Two chain sheaves turn on the ends of a fixed 30 mm pin at the top of a lift ram, each on two ball bearings 30 × 62 × 16 mm whose outer rings bear against a 5 mm web inside the sheave. Rings are needed to keep the inner races the same distance apart, and to hold each sheave 5 mm off the crosshead in the middle, which puts the chain in line with its anchors. The inner races are 40 mm across on the outside, a circlip closes the stack with 0.2 mm of play, the rings carry only light side thrust, and 160 are needed a year.

Both places call for 5 mm, so one ring serves both. The width is what counts: between the races it must equal the sheave's web. A narrower ring would let side thrust push the inner races toward each other and load the balls. The ring is therefore parted off and then ground to width.

The bore is 30.2 mm and slides over the pin. The outside is 38 mm, 1 mm inside the race's edge all round, so the ring touches only the inner race and stays clear of the seals and the turning parts.

With light thrust and no rotation against its neighbours, mild steel S235 is enough. Turning from tube leaves little to bore out, and zinc keeps the ring from rusting.

The part in build123d (millimetres):

```python
"""Sheave spacer."""

from build123d import *

PIN_D = 30
SPACER_W = 5
SPACER_D = 38
SPACER_BORE = PIN_D + 0.2


def section(points):
    """Half of a turned piece, as (radius, z) corners."""
    with BuildSketch(Plane.XZ) as half:
        Polygon(*points, align=None)
    return half.sketch


def sleeve(bore, outside, z0, z1, edge=0.0):
    """The section of a plain ring; its outer edges are broken by edge, and stay sharp at 0."""
    r, big = bore / 2, outside / 2
    return section([(r, z0), (big - edge, z0), (big, z0 + edge), (big, z1 - edge), (big - edge, z1), (r, z1)] if edge else [(r, z0), (big, z0), (big, z1), (r, z1)])


with BuildPart() as spacer:
    revolve(sleeve(SPACER_BORE, SPACER_D, 0, SPACER_W), Axis.Z)

result = spacer.part
```
